The hydraulic tank of a demolition machine needs a bottom that also fixes it to the deck. The tank's walls stand on a rectangle 97 mm deep and 322 mm wide; they are 3 mm steel and are welded on oil-tight. Full, the tank weighs about 25 kg, with its centre some 190 mm up, and the breaker shakes it: count on 1 g forward or back. The deck has three M8 threads in a row, 13 mm in front of the tank's front wall, at 24, 176 and 259 mm from its right-hand end. There is no access from behind or below. Under the tank the deck has an opening for air, 70 mm deep and 276 wide. The valve bank's foot, 10 mm high, stands on the deck 25 mm in front of the front wall, between 72 and 156 mm from the tank's right-hand end. 150 a year.

With access only from the front, the bottom plate itself becomes the fixing flange. It runs on 23 mm beyond the front wall, and three 9 mm holes there take the M8 screws. The size is 120 x 322 mm. A lip of 25 mm would leave no gap to the valve bank's foot, and a small error in either part would make them collide. At 23 mm the gap is 2 mm, and 5.5 mm of steel remains in front of the holes.

The lip carries the tank's rocking. At 1 g that is 25 x 9.81 x 0.19 = 47 N m across a section 322 mm wide. At 6 mm thickness the stress is about 24 MPa, which is low enough for years of shaking. The 3 mm of the walls would give four times as much, right beside a weld.

S235 is enough at that stress and welds oil-tight without trouble. The plate is laser-cut, flat, with 2 mm corners. It covers the deck's air opening and rests on the deck all round it, so the air cools the oil through the bottom.

The model, in CadQuery:

```python
"""Tank base. The origin lies on the deck's top at its slewing axis, 345 mm in front of the tank's front wall
and 286 mm to the left of its right-hand end; x points forward, y left and z up."""

import cadquery as cq

TANK_X = (-442, -345)
TANK_Y = (-286, 36)
TANK_BASE_T = 6
TANK_BOLTS = [(-332, y) for y in (-262, -110, -27)]


def oblong(xs, ys, thickness, radius):
    """A plate on the XY plane between xs and ys, with rounded corners."""
    return (
        cq.Workplane("XY")
        .moveTo(sum(xs) / 2, sum(ys) / 2)
        .rect(xs[1] - xs[0], ys[1] - ys[0])
        .extrude(thickness)
        .edges("|Z")
        .fillet(radius)
    )


def make_tank_base():
    base = oblong((TANK_X[0], TANK_X[1] + 23), TANK_Y, TANK_BASE_T, 2)  # the lip ends 2 short of the valve bank's foot
    bolts = cq.Workplane("XY").pushPoints(TANK_BOLTS).circle(9 / 2).extrude(TANK_BASE_T)
    return base.cut(bolts)


result = make_tank_base()
```
